Electricians lock this door on a 400 x 500 mm wall cabinet, which has no seal and hangs under dripping pipes. Measured from the centre of the front face, two hinge forks, 29 x 11 mm, carry it at y ±153 mm with their axis at x 192 mm, 8.5 mm behind the face, and let it open 120 degrees; a quarter-turn lock with a 22 mm barrel, 20 mm across two upright flats, sits at x -146, y 0 mm, and an M6 earth stud inside at x 152, y -203 mm. The cabinet's flared lip lies within x ±183, y ±233 mm, its edge 1.36 mm behind the front face on the lock side and 2.21 mm elsewhere, with the cabinet's frame 20.5 mm behind the face; the locked door must withstand a 50 N tug at its free edge, and 1,500 are made a year.

Without a seal, the door's shape has to keep the drips out. I make it a shallow tray, laser cut and folded from 1.21 mm DC01 and powder coated after the hinge forks and stud are welded on.

The skirts are 15 mm deep on all four sides. They reach at least 12.8 mm past the edge of the cabinet's lip, so water leaves the door well behind the opening's edge, and they stop 5.5 mm short of the frame.

With this gauge the sheet lies 0.15 mm from the lip beside the lock, which the paint fills, and 1 mm from it elsewhere. The door therefore shuts firmly where the lock pulls.

The lock hole is 22.5 mm with flats 20.2 mm apart, so the barrel can't turn with the key. The lock is 54 mm from the free edge, and the tug bends the door there with 50 N x 54 mm = 2.7 N m. That is to be tested.

The model, in FreeCAD:

```python
"""Door."""

import math
import FreeCAD as App
import Part
from FreeCAD import Vector

THIN = 1.21
BEND = 1.2
WIDTH = 400
HEIGHT = 500
DOOR_DEPTH = 15
LOCK_X = -146


def block(xs, ys, zs):
    """A box between limits; a single number is a centred size."""
    limits = [sorted(v) if isinstance(v, tuple) else (-v / 2, v / 2) for v in (xs, ys, zs)]
    return Part.makeBox(*(b - a for a, b in limits), Vector(*(a for a, b in limits)))


def double_d(d, flats):
    x, r = flats / 2, d / 2
    y = math.sqrt(r**2 - x**2)
    return Part.Face(Part.Wire([
        Part.makeLine(Vector(x, -y, 0), Vector(x, y, 0)),
        Part.Arc(Vector(x, y, 0), Vector(0, r, 0), Vector(-x, y, 0)).toShape(),
        Part.makeLine(Vector(-x, y, 0), Vector(-x, -y, 0)),
        Part.Arc(Vector(-x, -y, 0), Vector(0, -r, 0), Vector(x, -y, 0)).toShape(),
    ]))


def channel(half, ends, gauge, radius):
    """A U section in XZ by its outside: half its width, and where its two legs end; its web's face is at z = 0."""
    outer = radius + gauge
    inside = half - gauge
    bend = half - outer  # x of the bends' centres, at z = -outer
    diagonal = math.sqrt(0.5)

    def line(x1, z1, x2, z2):
        return Part.makeLine(Vector(x1, 0, z1), Vector(x2, 0, z2))

    def arc(side, r, start, end):
        middle = Vector(side * (bend + r * diagonal), 0, -outer + r * diagonal)
        return Part.Arc(Vector(start[0], 0, start[1]), middle, Vector(end[0], 0, end[1])).toShape()

    return Part.Face(Part.Wire([
        line(-half, ends[0], -half, -outer),
        arc(-1, outer, (-half, -outer), (-bend, 0)),
        line(-bend, 0, bend, 0),
        arc(1, outer, (bend, 0), (half, -outer)),
        line(half, -outer, half, ends[1]),
        line(half, ends[1], inside, ends[1]),
        line(inside, ends[1], inside, -outer),
        arc(1, radius, (inside, -outer), (bend, -gauge)),
        line(bend, -gauge, -bend, -gauge),
        arc(-1, radius, (-bend, -gauge), (-inside, -outer)),
        line(-inside, -outer, -inside, ends[0]),
        line(-inside, ends[0], -half, ends[0]),
    ]))


def tray(width, height, left, right, ends):
    """A thin tray, its face at z = 0, with four skirts of these depths and lapped corners."""
    x, y, relief = width / 2, height / 2, THIN + BEND

    sides = channel(x, (-left, -right), THIN, BEND)
    sides.translate(Vector(0, relief - y, 0))
    sides = sides.extrude(Vector(0, 2 * (y - relief), 0))

    caps = channel(y, (-ends, -ends), THIN, BEND)
    caps.rotate(Vector(0, 0, 0), Vector(0, 0, 1), 90)
    caps.translate(Vector(relief - x, 0, 0))
    caps = caps.extrude(Vector(2 * (x - relief), 0, 0))

    skirts = []
    for side, depth in ((-1, left), (1, right)):
        skirts.append(block((side * x, side * (x - THIN)), height, (-depth, -relief)))
        skirts.append(block(width - 2 * THIN - 0.6, (side * y, side * (y - THIN)), (-ends, -relief)))
    return sides.fuse(caps).removeSplitter().multiFuse(skirts).removeSplitter()


door = tray(WIDTH, HEIGHT, DOOR_DEPTH, DOOR_DEPTH, DOOR_DEPTH)  # bend reliefs stay at the corners

lock_hole = double_d(22.5, 20.2).extrude(Vector(0, 0, THIN))  # standard quarter-turn lock hole
lock_hole.translate(Vector(LOCK_X, 0, -THIN))
door = door.cut(lock_hole)

result = door
Part.show(result)
```
